Background: a pressed-in cage holds eight SFP modules, with four connector blocks at its back. This piece shuts the back, lets the cooling air out and ties the rear to the board's ground.

Datum (mm): x forward from the inner walls' rear edges, y from the middle, z from the roof's outer face to the board.

1. Cage sides: outer faces at y = ±28.625, with catches 0.3 proud at z = 4.9 and 18, from x = 1.35 to 2.85.
2. Each side has a 1.6 wide tab at z = 12.2 that reaches back to x = -0.25.
3. Inner walls at y = 0, ±14.25 send folding tabs, 1.8 x 0.25, back at z = 7.1 and 19.1.
4. Board face at z = 25.45, plated holes of 1.05.
5. Modules push the blocks back with up to 40 N each; the blocks' rear faces stand at x = 0.05, and they stop in the walls after 0.1. A cable pull lifts the rear with 36 N.
6. Air arrives between z = 6.5 and 21.5, through holes under 4.
7. Yearly need: 100,000.

The cover has to go on last, from behind, and hold without solder or screws. It is a shallow tray of 0.25 hard nickel silver from a progressive die. Laps reach 4.2 forward, over the roof and both sides, and close the seams there. Two holes in each side lap snap over the catches.

Slits let the inner walls' tabs through to be folded over the back, which steadies the wide sheet against the connector blocks. A slot in each corner bend clears the side's tab.

Twelve needle-eye pins, three to a column at 4.1 spacing, ground the lower edge. They are 1.2 wide for a 1.05 hole, and the lift of 36 N comes to 3 N each.

There are thirty-two round vents of 2 mm in a staggered pattern. The 24 that lie where the air arrives give 75 mm² of outlet.

The model, in FreeCAD:

```python
"""Rear cover. x starts at its rear face, 0.25 behind the brief's datum; y and z are the brief's."""

import FreeCAD as App
import Part
from FreeCAD import Vector

T, BEND_R = 0.25, 0.3
PORT_W = 14
HEIGHT = 25.2
FIT = 0.1
PITCH = PORT_W + T
COLUMNS = [(i - 1.5) * PITCH for i in range(4)]
WALLS = [-PITCH, 0, PITCH]
SIDE_Y = 2 * PITCH  # middle of a side wall
FLANGE_Y = SIDE_Y + T
VENT_D = 2
REAR_STEP = 4.1
REAR_VENTS = [(i * REAR_STEP, 12 + j * REAR_STEP) for i in (-1, 0, 1) for j in range(-2, 3) if (i + j) % 2]
PIN = dict(length=3.2, width=1.2, neck=0.5, beam=0.26)
REAR_PIN_Y = [y + i * REAR_STEP for y in COLUMNS for i in (-1, 0, 1)]
SLIT_W = 0.4
RELIEF_D = 0.55
REAR_TABS = [(7.1, 1.8), (19.1, 1.8)]
CORNER_TAB_Z, CORNER_TAB_W = 12.2, 1.6
EAR_HOLE_W = 1.7
EAR_HOLE_L = 1.6
REAR_LANCE_X, REAR_LANCE_Z = 1.6, (4.9, 18)
LAP, LAP_RELIEF, BEND_SLOT = 4.2, 0.7, 1.3
LAP_SLOT_Y, LAP_SLOT_W = 14.9, 2.3


def block(length, width, height, center):
    """Box around its center."""
    return Part.makeBox(length, width, height, center - Vector(length, width, height) / 2)


def ellipse(half_width, half_height, z):
    """Upright elliptical face in the YZ plane."""
    center = Vector(0, 0, z)
    curve = Part.Ellipse(center + Vector(0, 0, half_height), center - Vector(0, half_width, 0), center)
    return Part.Face(Part.Wire([curve.toShape()]))


def eye(length, width, neck, beam):
    """Outline of a needle-eye pin that stands on the origin."""
    side, top = neck / 2, length - neck / 2
    sides = Part.makePolygon(
        [Vector(0, -side, top), Vector(0, -side, 0), Vector(0, side, 0), Vector(0, side, top)]
    )
    tip = Part.Arc(Vector(0, side, top), Vector(0, 0, length), Vector(0, -side, top))
    shank = Part.Face(Part.Wire(sides.Edges + [tip.toShape()]))
    return shank.fuse(ellipse(width / 2, 0.4 * length, length / 2)).cut(
        ellipse(width / 2 - beam, 0.29 * length, length / 2)
    )


def slit(width):
    """Slit for a tab, along z on the cover, with round reliefs."""
    end = width / 2 + FIT
    reliefs = [
        Part.makeCylinder(RELIEF_D / 2, T, Vector(0, 0, z), Vector(1, 0, 0)) for z in (-end, end)
    ]
    return block(T, SLIT_W, 2 * end, Vector(T / 2, 0, 0)).multiFuse(reliefs).removeSplitter()


def back_block(x, width, radius):
    """Block behind the roof with its upright rear edges rounded."""
    box = Part.makeBox(LAP - x, width, HEIGHT - LAP_RELIEF, Vector(x, -width / 2, LAP_RELIEF))
    edges = [e for e in box.Edges if e.BoundBox.XMax < x + 0.01 and e.BoundBox.ZLength > 1]
    return box.makeFillet(radius, edges)


def lap_block(x, z, width, radius):
    """Block at the roof with its lower rear edge rounded."""
    box = Part.makeBox(LAP - x, width, LAP_RELIEF - z, Vector(x, -width / 2, z))
    edges = [e for e in box.Edges if e.BoundBox.XMax < x + 0.01 and e.BoundBox.ZMax < z + 0.01]
    return box.makeFillet(radius, edges)


# back with the side flanges
back = back_block(0, 2 * FLANGE_Y + T, BEND_R + T)
back_inside = back_block(T, 2 * FLANGE_Y - T, BEND_R)

# lap on the roof
lap_width = 2 * (FLANGE_Y - LAP_RELIEF)
lap = lap_block(0, -T, lap_width, BEND_R + T)
lap_inside = lap_block(T, 0, lap_width, BEND_R)

cover = back.cut(back_inside).fuse(lap.cut(lap_inside)).removeSplitter()

pieces = [face.extrude(Vector(T, 0, 0)) for face in eye(**PIN).Faces]
pin = pieces[0].multiFuse(pieces[1:]).removeSplitter()
pins = [pin.translated(Vector(0, y, HEIGHT)) for y in REAR_PIN_Y]
cover = cover.multiFuse(pins).removeSplitter()

vents = [
    Part.makeCylinder(VENT_D / 2, T, Vector(0, column + y, z), Vector(1, 0, 0))
    for column in COLUMNS
    for y, z in REAR_VENTS
]
cover = cover.cut(vents)

for z, width in REAR_TABS:
    slits = [slit(width).translated(Vector(0, y, z)) for y in WALLS]
    cover = cover.cut(slits)

for side in (-1, 1):
    corner_slot = block(
        BEND_SLOT, BEND_SLOT, CORNER_TAB_W + 2 * FIT, Vector(T / 2, side * FLANGE_Y, CORNER_TAB_Z)
    )
    lap_slot = block(BEND_SLOT, LAP_SLOT_W, BEND_SLOT, Vector(T / 2, side * LAP_SLOT_Y, -T / 2))
    cover = cover.cut(corner_slot).cut(lap_slot)
    for z in REAR_LANCE_Z:
        ear_hole = block(
            EAR_HOLE_L, T, EAR_HOLE_W, Vector(REAR_LANCE_X + EAR_HOLE_L / 2, side * FLANGE_Y, z)
        )
        cover = cover.cut(ear_hole)

result = cover.removeSplitter()
Part.show(result)
```
